A camera tower stands on a robot's deck. This part joins the tower's frame to the deck. Datum: the tower's middle, x forward, y left, in mm.

- Deck below: M6 threads at x ±75 and ±110, y ±74. Two 6 mm dowels stand up at (0, -74) and (35, 74).
- Four frame posts, 20 × 20, stand on top at (±141, ±101), each with an M5 thread up its middle. The underside must stay flush with the deck.
- Tower skin around it: inside 332 × 252, corner radius 36. The part should keep the skin's foot in place.
- Two 6 mm pins at (±100, -107.5) stand up just inside the foot of the tower's door.
- A cable bush for a 50 mm hole, at (-100, 0).
- Load: a 157 N sideways push, 1,095 mm up.
- 100 a year, indoors.

The push makes 157 × 1.095 = 172 N m. Across posts 202 mm apart, that pulls each post on one side upward with about 425 N. The nearest deck screw is 41 mm from the post, so the plate bends locally: 425 × 41 = 17,400 N mm over some 50 mm of width. At 6 mm thick that is 58 MPa. At 3 mm it would be about 230 MPa, and 5052 would yield.

The posts are screwed from below and must leave the underside flush. Their holes are countersunk to 11.6 mm, about 3 mm deep, and 6 mm plate leaves as much again under the head.

The outline is 330 × 250 mm with 35 mm corners, 1 mm inside the skin all round, which keeps the skin's foot within 1 mm of its place. The dowel holes are 6.2 mm, so the tower drops on easily. The door pins get 6 mm reamed holes for a press fit. The profile is laser-cut, and only the fine holes and countersinks are drilled.

The part in build123d (millimetres):

```python
"""Foot plate."""

from build123d import *

SIDES = (1, -1)  # left, right
CLEAR = {3: 3.4, 4: 4.5, 5: 5.5, 6: 6.6, 8: 9}  # ISO 273 clearance holes
RISER_AT = (-30, 0)
WAY_BUSH = 50
TOWER_X = 70
TOWER_LONG = 340
TOWER_WIDE = 260
TOWER_R = 40
SKIN = 4
DOOR_RIB_X = 100
FOOT_T, FOOT_SINK, FOOT_DOWEL_HOLE, PROFILE, SKIN_GAP = 6, 11.6, 6.2, 20, 15
FRAME_X, FRAME_Y = (size / 2 - SKIN - SKIN_GAP - PROFILE / 2 for size in (TOWER_LONG, TOWER_WIDE))
FOOT_SCREWS, FOOT_DOWELS = [(x, s * 74) for x in (-110, -75, 75, 110) for s in SIDES], [(0, -74), (35, 74)]
DOOR_PINS = [(s * DOOR_RIB_X, -FRAME_Y - PROFILE / 2 + 3.5) for s in SIDES]


def square_of(wide, high=None, at=(0, 0)):
    return [(at[0] + i * wide / 2, at[1] + j * (high or wide) / 2) for i in (-1, 1) for j in (-1, 1)]


def facing(point, way, across=None):
    """The place at point whose z points along way."""
    return Location(Plane(origin=point, x_dir=across, z_dir=way))


def holes(spots, d):
    """Round holes in the open sketch."""
    with Locations(*spots):
        Circle(d / 2, mode=Mode.SUBTRACT)


def tower_plan(grow):
    with BuildSketch() as plan:
        RectangleRounded(TOWER_LONG + 2 * grow, TOWER_WIDE + 2 * grow, TOWER_R + grow)
    return plan.sketch


POST_SPOTS = square_of(2 * FRAME_X, 2 * FRAME_Y)

with BuildPart() as foot:
    with BuildSketch():
        add(tower_plan(-SKIN - 1))
        holes(FOOT_SCREWS, CLEAR[6])
        holes(FOOT_DOWELS, FOOT_DOWEL_HOLE)
        holes(DOOR_PINS, 6)
        holes([(RISER_AT[0] - TOWER_X, RISER_AT[1])], WAY_BUSH)
    extrude(amount=FOOT_T)
    with Locations(*[facing((x, y, 0), (0, 0, -1)) for x, y in POST_SPOTS]):
        CounterSinkHole(CLEAR[5] / 2, FOOT_SINK / 2, counter_sink_angle=90)

result = foot.part
```
